Cover the motor drivers, fuses and control board at the front of a cleaning robot, so that drips and fingers stay out. They sit on an upright steel plate. Datum: its front face, on the middle line, at floor level; x across, z up.

The parts fill x = ±143 and z = 237 to 544 and, with their leads, stand 69 mm off the plate. Leads enter from above between x = 25 and 70, and from below within 12 mm of the middle, all within 20 mm of the plate. The plate has M4 threads at x = ±158, z = 260 and 520. Fuses around (68, 485) must be reached with the cover on; a stock rubber lid for a 104 mm hole closes that access.

Room: x = ±175, z = 215 to 565, 90 mm deep. The supply is 24 V and up to 80 A, so a fault can start a fire. 2,000 a year.

With 80 A behind it, the cover must not feed a flame. That rules out plain ABS, and I take a V0 grade of PC-ABS.

It is a box, 296 × 326 mm and 78 mm deep, with a flange round its foot for four screws. The wall is 2.5 mm, which leaves 75.5 mm inside for parts that stand 69 mm high. A round opening of 104 mm in the front takes the rubber lid over the fuses.

Injection moulding gives box, flange and openings in one shot. The sides lean in by 3 mm over the depth, about 2 degrees. The lead notches are open toward the plate, 45 mm wide above and 24 mm below, so no slide is needed, and the cover comes off without unplugging anything. A 1.5 mm radius strengthens the flange's root, and the front edge is rounded by 4 mm.

Left open, the notches wouldn't keep drips and fingers out. They reach 22 mm off the plate, and the leads are thin: drips would fall through the upper one onto the fuses, and a 12 mm finger would pass through either. So I fill each notch with a block of firm, self-adhesive V0 silicone foam, which stays on the plate and is slit from the front for the leads. The blocks are 47 mm wide above and 26 mm below, and stand 24 mm off the plate. That is 2 mm more than the notches each way, so the cover squeezes them and leaves no gap. Both are 15 mm high and centred on the box's edges at z = 552 and 226, so they end at 544.5 and 233.5, clear of the parts.

The part in CadQuery (millimetres):

```python
"""Electronics cover. The plate's front face lies at y = -250, and the cover stands out from it toward -y."""

import cadquery as cq

COVER_WALL = 3
COVER_R = COVER_WALL / 2
TOWER_T = 5
BULKHEAD_Y = -245
FUSES_AT = (68, 485)
FUSE_LID_D = 104
BOX_HALF, BOX_Z, BOX_DEPTH = 148, (226, 552), 78
BOX_SCREWS = [(side * (BOX_HALF + 10), z) for z in (260, 520) for side in (1, -1)]

SEAT_Y = BULKHEAD_Y - TOWER_T
BOX_MID_Z = sum(BOX_Z) / 2
BOX_HEIGHT = BOX_Z[1] - BOX_Z[0]
FLANGE_T = 2.5


def at_y(y, x=0, z=0):
    """Workplane with coordinates (x, z); it extrudes forward, toward -y."""
    return cq.Workplane("XZ", origin=(x, y, z))


def oblong(width, height, r):
    return cq.Sketch().rect(width, height).vertices().fillet(r)


def box_body(wall=0):
    def shape(g):
        return oblong(2 * (BOX_HALF - g), BOX_HEIGHT - 2 * g, 14 - g)

    return (
        at_y(SEAT_Y + wall, z=BOX_MID_Z)
        .placeSketch(shape(wall), shape(wall + 3).moved(cq.Location((0, 0, BOX_DEPTH))))
        .loft(ruled=True)
        .faces("<Y")
        .edges()
        .fillet(COVER_R + 2.5 - wall)
    )


def notch(x0, x1, z):
    return (
        at_y(SEAT_Y + 1, (x0 + x1) / 2, z)
        .rect(x1 - x0, 16)
        .workplane(offset=23)
        .rect(x1 - x0 - 4, 12)
        .loft(ruled=True)
    )


flange = (
    at_y(SEAT_Y, z=BOX_MID_Z)
    .placeSketch(oblong(2 * (BOX_HALF + 18), BOX_HEIGHT + 8, 12))
    .extrude(FLANGE_T)
)

# a radius at the root, on the front face of the flange
root = cq.selectors.BoxSelector(
    (-BOX_HALF - 1, SEAT_Y - FLANGE_T - 0.1, BOX_Z[0] - 1),
    (BOX_HALF + 1, SEAT_Y - FLANGE_T + 0.1, BOX_Z[1] + 1),
    boundingbox=True,
)
form = box_body().union(flange).edges(root).fillet(COVER_R)

screws = at_y(BULKHEAD_Y).pushPoints(BOX_SCREWS).circle(4.8 / 2).extrude(12)
fuses = at_y(SEAT_Y - BOX_DEPTH).pushPoints([FUSES_AT]).circle(FUSE_LID_D / 2).extrude(4, both=True)

result = (
    form.cut(box_body(2.5))
    .cut(screws)
    # for leads; slit foam on the plate fills them
    .cut(notch(25, 70, BOX_Z[1]))
    .cut(notch(-12, 12, BOX_Z[0]))
    .cut(fuses)
)
```
